A target drone's body is a row of upright frames. This long member runs through them low on each side, keeps them in line and carries the battery tray.

- Frames are 6 mm thick. Their front faces stand at 0, 440, 830, 1,050, 1,270, 1,490, 1,710 and 2,100 mm from the front of the first. It is bonded into all eight, and their openings will be cut to suit it.
- Its axis is straight, parallel to the body's.
- The battery tray is bonded on top from 50 to 390 mm. In a 9 g landing it puts 80 N on each member.
- At catapult launch the nose pushes back along each member with about 340 N. Count on no help from the skins.
- Outdoors, -20 to 50 °C, some damp.
- 120 a year.

The longest gap decides the section: 434 mm clear between the first two frames, with 340 N pushing on the ends. Spruce is light and stiff along the grain, about 10 GPa. A 12 mm square buckles at π² × 10,000 × 1,728 / 434² = 905 N. A 9 mm square would go at about 290 N, below the load.

The tray bends it too. 80 N spread over 340 mm gives about 5.3 N·m, and with a section modulus of 288 mm³ that is 18 MPa, well under what clear spruce bears.

It is planed stock sawn to 2,106 mm, which ends flush with the last frame's rear face. It has no notches or holes, so the full section runs through and the frames do the locating. Once it is bonded in, varnish can keep damp out. The flat top gives the tray a 12 mm wide glue face.

The part in CadQuery (millimetres):

```python
"""Lower longeron."""

import cadquery as cq

NOSE_JOINT = 460
PLY = 6
NOSE_FRAME = NOSE_JOINT
LATCH_FRAME = 900
MAIN_FRAME = 2170
REAR_FRAME = 2560
LONGERON = 12
LONGERON_LENGTHS = {"lower": REAR_FRAME + PLY - NOSE_FRAME, "upper": MAIN_FRAME + PLY - LATCH_FRAME}
which = "lower"

longeron = cq.Workplane("XY").box(LONGERON, LONGERON_LENGTHS[which], LONGERON, centered=(True, False, True))

result = longeron
```
